This hub is the root of a hollow sheet-steel arm that carries a machine's control panel. It turns by hand on a fixed upright pin of 30 mm.

- It sits between two fixed lugs 204 mm apart. Within that height there must also be room for two bush flanges of 3 mm and a wave washer 0.5 mm high when pressed.
- Bushes: sintered bronze, 36 mm outside, 27 mm long under the flange, pressed in from both ends.
- The arm's two side plates, 3 mm thick, are welded to it. The arm is 70 mm wide outside.
- Load: 377 N m of tilting moment from the panel's weight and a 200 N push. With half the push added, that is up to 2300 N on a bush.
- The bushes should stand as far apart as the lugs allow.
- 50 hubs a year.

The height follows from the gap: 204 less two flanges and the washer is 197.5 mm. Using all of it puts the middles of the bushes 173 mm apart, and 377 N m / 0.173 m = 2180 N is then the least that the moment can put on each.

I turn the hub from thick S235 tube, which welds well to the arm's sheet. The outside is 63.9 mm, exactly the width between the side plates, so these lie against the hub without packing.

Each end is faced and bored to 36 H7 (36.000 to 36.025 mm) for 30 mm. Sintered bushes of 36 mm are made 0.03 to 0.07 mm over size, to hold in such a bore, and are squeezed by 0.005 to 0.07 mm here. In a seat of 35.96 mm it would be 0.07 to 0.11 mm, and they could close on the pin. The bush has 3 mm of free depth beyond its end. A small chamfer starts it straight. Between the seats the bore stays at 34 mm, 4 mm wider than the pin, so that the pin runs only in the bushes.

About 14 mm of wall remains round each seat, which keeps it stiff beside the welds.

The model, in CadQuery:

```python
"""Arm hub, about the pin's axis. z is the height over the floor, so the lower end lies at 175."""

import cadquery as cq

PLATE = 3.04  # the arm's side plates, 11 gauge
LEAD_IN = 1  # chamfer of a bore
ARM_W = 70
ARM_Z = (175, 363)
BUSH_D = 36  # outside of the bushes; their seats are bored to 36 H7
BUSH_FLANGE = 3
PIVOT_GAP = (172, 376)
BUSH_L = 30


def turned(corners):
    """An outline of (diameter, z), revolved about z."""
    return (
        cq.Workplane("XZ")
        .polyline([(d / 2, z) for d, z in corners])
        .close()
        .revolve(360, (0, 0), (0, 1))
    )


def arm_hub_section():
    (low, top), seat, bore = (ARM_Z[0], PIVOT_GAP[1] - BUSH_FLANGE - 0.5), BUSH_D, BUSH_D - 2
    return [(seat + LEAD_IN, low), (ARM_W - 2 * PLATE, low), (ARM_W - 2 * PLATE, top), (seat + LEAD_IN, top), (seat, top - LEAD_IN),
            (seat, top - BUSH_L), (bore, top - BUSH_L), (bore, low + BUSH_L), (seat, low + BUSH_L), (seat, low + LEAD_IN)]


result = turned(arm_hub_section())
```
